Two of these stand 298 mm apart on the foot plate of a manipulator's turning head, with a plate joining them 110 mm behind the slew axis, and hold the arm's pivots between them. Measured up from the foot and 150 mm in front of the slew axis, bearing housings (80 mm pilot, 5 mm long, 96 mm square, four M8 on a 74 mm square) sit at 165, 275 and 475 mm and a 44 mm bush at 620 mm, and two tie bars with M10 screws sit 20 mm in front of the axis at 165 and 615 mm. Each takes 11 kN backward at the lowest pivot, up to 13 kN forward at the middle one and half of a 3.9 kN m tipping moment at the foot; 120 are made a year.

All the pivots must keep their spacing, so one flat plate carries them. It is laser cut from 12 mm S235, which has room for 1.5 diameters of M8 thread; the 16 mm long screws pass through 8 mm of housing and use 8 mm of it, one diameter. The housing's pilot enters its bore by 5 mm, of which 1 mm is chamfered, so the worst pivot presses 13 kN on 80 x 4 mm, or 41 MPa, well under the steel's yield of 235 MPa.

The plate is 650 mm high and 315 mm wide, which leaves 15 mm of steel in front of the bearing bores. Below the lowest housing nothing mounts forward, so the front edge steps back to 100 mm from the slew axis. That leaves 210 mm at the foot, where 1.95 kN m makes 22 MPa.

The bearing seats are finished after the head is welded. One cheek is bored first, and the other is then bored about the same axes, because welding would throw separately bored plates out of line. The step's corners are rounded by 6 mm, the upper front corner by 24 mm, and the rims are chamfered 0.5 mm.

The model, in FreeCAD:

```python
"""Cheek, drawn flat: x runs backward from the slew axis, and y up from the middle pivot, which lies 275 mm above the foot."""

import FreeCAD as App
import Part
from FreeCAD import Vector

PIVOT_X, LOWER_Z, PIVOT_GAP, LEVER = -150, 2000, 200, 110
UPPER_Z = LOWER_Z + PIVOT_GAP
CYLINDER_Z = LOWER_Z - LEVER
CLEAR = {4: 4.5, 5: 5.5, 6: 6.6, 8: 9, 10: 11, 12: 13.5, 16: 17.5}
EDGE = 0.5
FLANGE_T = 20
SPINDLE_FLANGE_Z = 1685
HEAD_Z = SPINDLE_FLANGE_Z + FLANGE_T
HEAD_FOOT_T = 20
CHEEK_Z = HEAD_Z + HEAD_FOOT_T
CHEEK_TOP = 2375
CHEEK_CHIN = 1838
CHEEK_T = 12
CHEEK_FRONT = -205
CHEEK_THROAT = -100
HEAD_BACK = 110
TIE_X = -20
TIE_ZS = (1890, 2340)
HOUSING_SCREWS = 74
HOUSING_PILOT = 80
LIMIT_UP = 145
LIMIT_BUSH_D = 44
LIMIT_Z = UPPER_Z + LIMIT_UP
SIDES = (-1, 1)


def square_of(wide, high=None, x=0, y=0):
    return [(x + a * wide / 2, y + b * (high or wide) / 2) for a in SIDES for b in SIDES]


def rim(part, *faces):
    """The edges round a plate's underside (0) or top (-1)."""
    flat = sorted((f for f in part.Faces if f.BoundBox.ZLength < 0.01), key=lambda f: f.CenterOfMass.z)
    return [edge for k in faces for edge in flat[k].OuterWire.Edges]


def corners(part, *places):
    """The plate's upright edges at the given points."""
    middles = [Vector(x, y, CHEEK_T / 2) for x, y in places]
    return [e for e in part.Edges if any(e.CenterOfMass.distanceToPoint(m) < 0.01 for m in middles)]


def holes(places, d):
    """Through holes along z."""
    return [Part.makeCylinder(d / 2, CHEEK_T + 2, Vector(x, y, -1)) for x, y in places]


HEAD_PIVOT_ZS = (UPPER_Z, LOWER_Z, CYLINDER_Z)
CHEEK_BORES = [(PIVOT_X, z - LOWER_Z) for z in HEAD_PIVOT_ZS]
CHEEK_TIES, LIMIT_BORE = [(TIE_X, z - LOWER_Z) for z in TIE_ZS], (PIVOT_X, LIMIT_Z - LOWER_Z)


def housing_screws(bores):
    return [p for x, y in bores for p in square_of(HOUSING_SCREWS, x=x, y=y)]


foot, chin, top = (z - LOWER_Z for z in (CHEEK_Z, CHEEK_CHIN, CHEEK_TOP))
points = [(CHEEK_THROAT, foot), (HEAD_BACK, foot), (HEAD_BACK, top), (CHEEK_FRONT, top), (CHEEK_FRONT, chin), (CHEEK_THROAT, chin)]
outline = Part.makePolygon([Vector(x, y, 0) for x, y in points + points[:1]])
part = Part.Face(outline).extrude(Vector(0, 0, CHEEK_T))
part = part.makeFillet(2 * CHEEK_T, corners(part, (CHEEK_FRONT, top)))
part = part.makeFillet(CHEEK_T / 2, corners(part, (CHEEK_FRONT, chin), (CHEEK_THROAT, chin)))
part = part.makeChamfer(EDGE, rim(part, 0, -1))
part = part.cut(
    holes(CHEEK_BORES, HOUSING_PILOT)
    + holes(housing_screws(CHEEK_BORES), 8)
    + holes(CHEEK_TIES, CLEAR[10])
    + holes([LIMIT_BORE], LIMIT_BUSH_D)
)

result = part
Part.show(result)
```
